Please design the seal between a cabinet's floor frame and the removable cover beneath it. The cabinet holds mains wiring under a jar turntable, where spills and detergent run down the walls.

All sizes are from the middle of the opening. The frame's opening is 360 mm square, with corners cut off by 80 mm and rounded at 10 mm. The cover is 388 mm square, with corners cut off by 94 mm and the same rounding. It is only 2 mm aluminium and must not bow.

Eight loose spacers, 8 mm in diameter, hold the two faces 2 mm apart. They sit at (±187, ±80) and (±80, ±187), with an M4 screw through each. When someone takes the cover off, seal and spacers should come away with it and stay in place. We build 300 machines a year, with one seal in each.

The gap is fixed at 2 mm, so I start with 3 mm of closed-cell EPDM foam and let the spacers squeeze it by a third. Solid rubber would be too stiff: even at 1 MPa, a third of squeeze on a strip 14 mm wide pushes with 0.33 × 14 × 160 = 740 N between two screws, and would bow the thin cover. Closed cells don't soak up water.

The ring follows the cover outside and the opening inside. That makes it 14 mm wide along the sides and about 10 mm across the corners. It is cut in one piece, so there is no joint to leak, and a steel-rule die is cheap enough for 300 a year.

The eight holes are 7.5 mm, half a millimetre under the spacers, so the foam grips them when the cover is off. An adhesive face holds the gasket to the cover.

The model, in OpenSCAD:

```openscad
// Cover gasket.

$fn = 96;

// service opening
OPENING_W = 360;
OPENING_CORNER = 80;
OPENING_R = 10;
COVER_LAP = 14;
GASKET_T = 3;
COVER_SCREW_OUT = 187;
COVER_SCREW_SIDE = 80;
GASKET_HOLE = 7.5;
CORNERS = [[1, 1], [-1, 1], [-1, -1], [1, -1]];
COVER_HOLES = [
    for (c = CORNERS, p = [[COVER_SCREW_OUT, COVER_SCREW_SIDE], [COVER_SCREW_SIDE, COVER_SCREW_OUT]])
        [c.x * p.x, c.y * p.y]
];

// A square with its corners cut off and rounded.
module octagon(width, corner, radius) {
    h = width / 2;
    s = h - corner;
    offset(r = radius)
        offset(delta = -radius)
            polygon([
                [h, -s], [h, s], [s, h], [-s, h],
                [-h, s], [-h, -s], [-s, -h], [s, -h]
            ]);
}

module cover_outline(hole) {
    difference() {
        octagon(OPENING_W + 2 * COVER_LAP, OPENING_CORNER + COVER_LAP, OPENING_R);
        for (p = COVER_HOLES)
            translate(p)
                circle(d = hole);
    }
}

module gasket() {
    linear_extrude(height = GASKET_T)
        difference() {
            cover_outline(GASKET_HOLE);
            octagon(OPENING_W, OPENING_CORNER, OPENING_R);
        }
}

gasket();
```
